Behind the bumper of a small robot cleaner, infrared emitters and receivers look forward, within 19° either side of straight ahead. They need a window that hides them from the eye.
- The bumper's face is an arc of about 151 mm radius that leans outward: 150.9 mm at the window's lower edge, 151.4 mm at its upper edge. The window must continue it without a step.
- It goes in from outside, into an opening 148 mm wide (straight across) and 29 mm high, with 3 mm corners. A ledge 2.5 mm wide runs all round, 2 mm under the face.
- The window meets furniture first: 1.8 kg at 0.3 m/s, many times a day.
- Nothing may stand proud of the outer face, and no mark may show on it. Behind the pane's ends there is free room.
- 50,000 a year.

Each knock brings ½ × 1.8 × 0.3² = 0.08 J, many times a day, so I choose polycarbonate over acrylic, which cracks more easily. A tint that is dark to the eye and clear to infrared hides the electronics.

The pane is injection-moulded as a 2 mm arc that follows the bumper's face. It fills the depth above the ledge, and the ledge takes the push, so the glue only holds the pane in. The outline is 0.2 mm smaller than the opening all round, 147.6 x 28.6 mm.

The sides run straight back rather than toward the arc's centre. The pane then leaves its mould, and enters the bumper, in one straight move. A 2 mm peg on the inner face, near one end and outside the sensors' view, takes the gate, so the polished face carries no mark. The inner face curves across the peg's root and reaches x = 135.8 on the side toward the middle, so the peg runs into the pane, to x = 136 in the program. A root that ended at 135.5 would leave a slit of up to 0.3 mm there, and the mould cannot draw straight out of that. At 136 the root still lies 1 mm behind the outer face.

The part in build123d (millimetres):

```python
"""Bumper pane. Dark to the eye and clear to infrared.

z is up from the floor, +x forward and +y left; x = y = 0 is the upright axis of the cleaner's round body.
"""

import math
from build123d import *

RADIUS = 150
SKIRT = 18
SEAM = 60
WALL = 2
SKIRT_R = 149.3
DRAFT = 0.6
GATE_PEG_D = 2
PANE_PEG = (131.5, 68, 40)
BUMPER_OUT, BUMPER_AHEAD = 1.5, 2.5  # the bumper's arc has a radius this much larger than the body's side wall, and its centre lies this far ahead of the body's axis
PANE_HALF = 74
PANE_Z = (25.5, 54.5)


def tan(degrees):
    return math.tan(math.radians(degrees))


def wall_r(z):
    """The outer radius of the cleaner's side wall at a height; the bumper's face leans as it does."""
    return SKIRT_R + (RADIUS - SKIRT_R) * (z - SKIRT) / (SEAM - SKIRT)


def prism(outline, z0, z1, draft=DRAFT):
    """An outline, true at z0, extruded to z1 and narrowing on the way."""
    with BuildPart() as feature:
        extrude([f if f.normal_at().Z > 0 else -f for f in outline.faces()], amount=abs(z1 - z0), taper=draft)
    return Pos(0, 0, z0) * (feature.part if z1 > z0 else feature.part.mirror(Plane.XY))


def post(at, d, z0, z1, draft=DRAFT):
    """A round boss or hole, d across at z0 and narrowing toward z1."""
    foot, high = Plane((*at, z0), z_dir=(0, 0, z1 - z0)), abs(z1 - z0)
    return Solid.make_cone(d / 2, d / 2 - high * tan(draft), high, foot) if draft else Solid.make_cylinder(d / 2, high, foot)


def boss(at, d, z0, z1):
    """A boss that is d across at its free end z1."""
    return post(at, d + 2 * abs(z1 - z0) * tan(DRAFT), z0, z1)


def plan(x0, x1, y0, y1, r=0, grow=0):
    with BuildSketch() as outline:
        with Locations(((x0 + x1) / 2, (y0 + y1) / 2)):
            if r:
                RectangleRounded(x1 - x0 + 2 * grow, y1 - y0 + 2 * grow, r + grow)
            else:
                Rectangle(x1 - x0 + 2 * grow, y1 - y0 + 2 * grow)
    return outline.sketch


def block(limits, z0, z1, r=0, grow=0, draft=DRAFT):
    """A rib, pad or pocket between limits x0, x1, y0, y1."""
    return prism(plan(*limits, r, grow), z0, z1, draft)


def turned(profile, radii=None):
    """A profile of (radius, height) revolved about z; radii rounds corners by their numbers."""
    with BuildPart() as feature:
        with BuildSketch(Plane.XZ) as half:
            Polygon(*profile, align=None)
            for k, r in (radii or {}).items():
                fillet(half.vertices().sort_by_distance(profile[k])[0], r)
        revolve(axis=Axis.Z)
    return feature.part


def bumper_disc(depth, z0=SKIRT, z1=SEAM):
    """All that lies more than a depth under the bumper's face."""
    r0, r1 = (wall_r(z) + BUMPER_OUT - depth for z in (z0, z1))
    return Pos(BUMPER_AHEAD, 0, 0) * turned([(0, z0), (r0, z0), (r1, z1), (0, z1)])


def pane_way(grow=0):
    """The window's outline, drawn through the bumper along x."""
    return Plane.YZ * block((-PANE_HALF, PANE_HALF, *PANE_Z), RADIUS * 0.7, RADIUS + 10, 3, grow, 0)


with BuildPart() as pane:
    add(bumper_disc(0) & pane_way(-0.2))
    add(bumper_disc(WALL), mode=Mode.SUBTRACT)
    add(Plane.YZ * boss(PANE_PEG[1:], GATE_PEG_D, PANE_PEG[0] + 2 * WALL + 0.5, PANE_PEG[0]))  # its whole root lies within the pane, so that no slit is left under it

result = pane.part
```
